This beam runs fore and aft beside the batteries of a cargo drone, on the right as seen from ahead, and ties the front crossbeam to the rear one. Measure along it from its middle, plus toward the tail, and up from mid-height.
- Crossbeams: they enclose the last 41 mm at each end, but are open toward the batteries, with 68 mm clear height, 364 mm between stops and 32.3 mm of width from the battery-side face. Upright dowels at ±152 and ±170 are 12 mm at the top face and 10 mm at the bottom.
- Centre beam, on the battery side: four M5 screws at 25 ±39, height ±25, driven from outboard. Its harness enters between them.
- Battery guides, same side: M4 screws at 132 ±25 and -82 ±25, height ±26.
- Two 8 mm battery bolts slide across at ±122, height 24.
- Cable duct below: M4 at ±90.
- Peak thrust: 650 N upward at each end, 824 mm from the middle.
- Outdoors; 3,000 a year.

The beam has one section all along, with many screws in one face, so I extrude it in 6061-T6, saw it to 362 mm, drill it in a jig and mill its window. It is a 32 × 68 mm box that fills the crossbeams' height.

Material sits where it works. Top and bottom are 4 mm, for bending and for the dowels; the outboard wall is 2 mm. The battery-side wall is 2 mm in the middle but swells to 6 mm in two bands, which give the guides' M4 screws over eight threads. Between the bands a 56 × 36 mm window lets the harness in, near mid-height where bending stress is low.

At the centre beam's screw holes the beam sees up to 650 × (0.824 - 0.014) = 527 N m, and 527,000 × 34 / 320,000 = 56 MPa, far below yield. The dowel holes, further out, see less. The centre beam's screws go in through 9 mm holes in the outboard wall. The battery bolts run in 8.2 mm holes through both walls.

CAD program (CadQuery, mm):

```python
"""Side beam right, as seen from ahead of the drone: y runs toward the tail, z up, and the batteries are on the -x side."""

import cadquery as cq

BEAM_W = 32
BEAM_H = 68
BEAM_L = 362
BEAM_WALL = 2
BEAM_CAP = 4
BEAM_BOLT_Y, BEAM_BAND_T, BEAM_BAND_H, BEAM_SCREW_Z, BEAM_WINDOW = (152, 170), 6, 14, 26, (56, 36)
DOWEL_D = 10
DOWEL_BODY = 12
BAY_Y = 25
CENTRE_PORT = (39, 25)
DUCT_SCREW_Y = 90
BATTERY_PITCH = 214
GUIDE_SCREW_Y = 25
BOLT_Y = 122
BOLT_D = 8
CLEAR = {3: 3.4, 4: 4.5, 5: 5.5, 6: 6.6, 8: 8.4}
BOTH = (1, -1)


def four(x, y):
    return [(x, y), (-x, y), (-x, -y), (x, -y)]


BATTERY_Y = (BAY_Y + BATTERY_PITCH / 2, BAY_Y - BATTERY_PITCH / 2)
GUIDE_SCREWS = [(middle + y, z) for middle in BATTERY_Y for y, z in four(GUIDE_SCREW_Y, BEAM_SCREW_Z)]
CENTRE_PORTS = [(BAY_Y + y, z) for y, z in four(*CENTRE_PORT)]
DOWELS = [(0, s * y) for y in BEAM_BOLT_Y for s in BOTH]

top = cq.Workplane("XY", origin=(0, 0, BEAM_H / 2))
bottom = cq.Workplane("XY", origin=(0, 0, -BEAM_H / 2))
inward = cq.Workplane("YZ", origin=(-BEAM_W / 2, 0, 0))
outward = cq.Workplane("YZ", origin=(BEAM_W / 2, 0, 0))


def beam_hollow():
    """Hollow in x and z; the wall toward the batteries has two thick bands for screws."""
    x, z, band = BEAM_W / 2 - BEAM_WALL, BEAM_H / 2 - BEAM_CAP, BEAM_H / 2 - BEAM_BAND_H
    thick = BEAM_BAND_T - BEAM_W / 2
    hollow = [(x, z), (thick, z), (thick, band), (-x, band - 2), (-x, 2 - band), (thick, -band), (thick, -z), (x, -z)]
    return cq.Workplane("XZ").polyline(hollow).close().extrude(BEAM_L / 2, both=True)


beam = cq.Workplane("XY").box(BEAM_W, BEAM_L, BEAM_H).edges("|Y").fillet(2).cut(beam_hollow())

# the harness comes in from the centre beam
window = cq.Sketch().rect(*BEAM_WINDOW).vertices().fillet(8)
beam = beam.cut(
    cq.Workplane("YZ", origin=(-BEAM_W / 2, BAY_Y, 0)).placeSketch(window).extrude(BEAM_WALL)
)

result = (
    beam
    .copyWorkplane(top).pushPoints(DOWELS).circle(DOWEL_BODY / 2).cutBlind(-BEAM_CAP)
    .copyWorkplane(bottom).pushPoints(DOWELS).circle(DOWEL_D / 2).cutBlind(BEAM_CAP)
    .copyWorkplane(bottom).pushPoints([(0, s * DUCT_SCREW_Y) for s in BOTH]).circle(4 / 2).cutBlind(BEAM_CAP)
    .copyWorkplane(inward).pushPoints(CENTRE_PORTS).circle(CLEAR[5] / 2).cutBlind(BEAM_BAND_T)
    # their screws go in through the outer wall
    .copyWorkplane(outward).pushPoints(CENTRE_PORTS).circle(9 / 2).cutBlind(-BEAM_WALL)
    .copyWorkplane(inward).pushPoints(GUIDE_SCREWS).circle(4 / 2).cutBlind(BEAM_BAND_T)
    .copyWorkplane(inward).pushPoints([(s * BOLT_Y, BEAM_SCREW_Z - 2) for s in BOTH])
    .circle((BOLT_D + 0.2) / 2).cutBlind(BEAM_W)
)
```
